- Presses a cut-out's temperature bulb onto a heater, so that the heater switches off if the tank runs dry.
- Datum: axis of the heater's sheath, 8 mm in diameter.
- The bulb, 6 mm in diameter and 80 mm long, lies along the top of the sheath and touches it.
- Both rest over a flat bridge whose top is 4 mm below the datum. It has M4 screws 12 mm to either side, with 8 mm heads.
- Another bulb's clip begins 26 mm to one side.
- The bulb must stay in contact through heating and cooling, up to the trip at about 135 °C.
- Boiling, salty water.
- Must come off to change the bulb. 2,000 per year.

Contact is everything here: a bulb that lifts off the sheath trips late. The clip is a strap bent slightly too small, so that the two screws pull it tight. Its crown sits 0.2 mm lower than the bulb's top, and its legs are 0.2 mm closer than bulb and sheath.

Because the bulb is thinner than the sheath, the legs lean along the line that touches both. They hold the bulb centred on top.

It is drawn in 304, which does not surely stand the water: hot salt can pit it, and crack it where it is bent and pulled tight, and a cracked strap lets the bulb lift. Before it is made, the sheet must change to 444, a ferritic stainless steel that withstands such cracking. It is 0.8 mm thick so that it gives a little as it is drawn down. The blank is laser cut, then pressed between a shaped punch and die at a 2 mm inner radius. A press brake cannot fold it: the crown has only 1.4 mm of flat between its bends, and the first leg would be in the punch's way. The strap is 20 mm wide and 38 mm long, which stays clear of the neighbouring clip. Its 4.5 mm holes are 24 mm apart, and the screw heads clear the bends by about 1 mm.

CAD program (FreeCAD, mm):

```python
"""Bulb clip."""

from math import sqrt
import FreeCAD as App
import Part
from FreeCAD import Vector

heater_d = 8
tip_r = 4
bulb_d = 6
clip_w, clip_l, clip_t, clip_r, clip_pitch, clip_grip, clip_hole = 20, 38, 0.8, 2, 24, 0.2, 4.5  # strap over bulb and sheath, on two M4 screws


def both_ways(half):
    """A symmetric section from its right half."""
    return [*[(-x, z) for x, z in half[::-1]], *half]


clip_lean = (heater_d - bulb_d) / (heater_d + bulb_d)
clip_foot = (clip_t - heater_d) / 2
clip_top = (heater_d + clip_t) / 2 + bulb_d - clip_grip


def on_leg(z, out):
    """Point of the leg at height z, at a distance out from its centre line."""
    return ((heater_d + clip_t) / 2 - clip_grip + out - clip_lean * z) / sqrt(1 - clip_lean ** 2), z


def clip_line(out):
    """Line of the strap at a distance out from its centre line."""
    top, foot = clip_top + out, clip_foot + out
    return both_ways([on_leg(top, out), on_leg(foot, out), (clip_l / 2, foot)])


def edges_along(shape, axis):
    """Straight edges of the shape that run along the axis."""
    return [
        e for e in shape.Edges
        if isinstance(e.Curve, Part.Line) and e.Curve.Direction.cross(axis).Length < 1e-6
    ]


def inside_bend(edge):
    c = edge.CenterOfMass
    return abs(c.x) < clip_l / 2 - 1 and clip_foot < c.z < clip_top


def outside_bend(edge):
    c = edge.CenterOfMass
    return abs(c.x) < clip_l / 2 - 1 and not clip_foot < c.z < clip_top


section = clip_line(clip_t / 2) + clip_line(-clip_t / 2)[::-1]
points = [Vector(x, -clip_w / 2, z) for x, z in section]
clip = Part.Face(Part.makePolygon(points + points[:1])).extrude(Vector(0, clip_w, 0))

y_axis, z_axis = Vector(0, 1, 0), Vector(0, 0, 1)
clip = clip.makeFillet(clip_r, [e for e in edges_along(clip, y_axis) if inside_bend(e)])
clip = clip.makeFillet(clip_r + clip_t, [e for e in edges_along(clip, y_axis) if outside_bend(e)])
clip = clip.makeFillet(tip_r, edges_along(clip, z_axis))

holes = [
    Part.makeCylinder(clip_hole / 2, 2 * heater_d, Vector(x, 0, -heater_d))
    for x in (-clip_pitch / 2, clip_pitch / 2)
]

result = clip.cut(holes)
Part.show(result)
```
